Behind the brush, something soft has to push the dirty water along and leave the glass nearly dry. The robot moves forward at 19 m/min on wet solar glass, and it may not scratch.

Your part is clamped between two flat metal faces, 20 high, whose lower edge is 42 above the glass and whose top is at 62. M4 screws pass through at mid-height, at ±67, ±201, ±335, ±469, ±603, ±102, ±138 and ±555 from the middle. The head is 1,216 wide, and the wiped strip should be no narrower; stay under 1,240. Keep the drag near 15 N. Sun, hose water, -20 to 50 °C. 300 a year, and users will want spares.

EPDM stands sun, water and the cold, and is too soft to scratch the glass. A flat strip cut from 3 mm sheet needs no mould, and a spare can be posted rolled up.

From the clamp's top to the glass there is 62 mm. I make the strip about 64.5 wide, 2.5 more than its room, so the lip can't hang straight. It bends all the way down from the clamp, most at the top, and meets the glass trailing at some 30° from upright, wiping on its edge. That spare width also keeps it touching when the head sits a little high. The shape shown is a simplified working one, with a single bend 14 above the glass and the lip at 40°; the strip is cut flat.

The length is 1,223, just past the head on both sides. Sixteen 4.5 holes let the screws hold the rubber as well as squeeze it. Whether the drag stays near 15 N has to be measured.

The part in CadQuery (millimetres):

```python
"""Squeegee blade. A flat strip, 2.5 wider than its room; drawn with its lip trailing on the glass.
Origin at mid-length on its rear face, at the screws' height, 52 above the glass; y forward, z up."""

import math
import cadquery as cq

SIDES = (-1, 1)  # left, right
CLEAR = {3: 3.4, 4: 4.5, 5: 5.5, 6: 6.6, 8: 9.0}
STOP_X = 120
PAD_SCREW_X = 18
WIPER_X = 611.5
WIPER_Z = 52
WIPER_H = 20
BLADE_T = 3
WIPER_SCREW_X, WIPER_END_X, PAD_X = [134 * (k - 4.5) for k in range(10)], [-555, 555], [s * STOP_X + e * PAD_SCREW_X for s in SIDES for e in SIDES]
WIPER_POST_X = WIPER_END_X + PAD_X

knee, trail = 14, math.radians(40)
bend_r = 12
edge = BLADE_T * math.sin(trail)
lip_y = (edge - knee) * math.tan(trail)
rear_knee = (0, knee - WIPER_Z)
front_knee = (BLADE_T, knee - WIPER_Z - BLADE_T * math.tan(trail / 2))

blade = (
    cq.Workplane("YZ")
    .polyline([
        (0, WIPER_H / 2),
        rear_knee,
        (lip_y, edge - WIPER_Z),
        (lip_y + BLADE_T * math.cos(trail), -WIPER_Z),
        front_knee,
        (BLADE_T, WIPER_H / 2),
    ])
    .close()
    .extrude(WIPER_X, both=True)
    .edges(cq.selectors.NearestToPointSelector((0, *rear_knee)))
    .fillet(bend_r)
    .edges(cq.selectors.NearestToPointSelector((0, *front_knee)))
    .fillet(bend_r + BLADE_T)
)

holes = (
    cq.Workplane("XZ")
    .pushPoints([(x, 0) for x in WIPER_SCREW_X + WIPER_POST_X])
    .circle(CLEAR[4] / 2)
    .extrude(-BLADE_T)
)

result = blade.cut(holes)
```
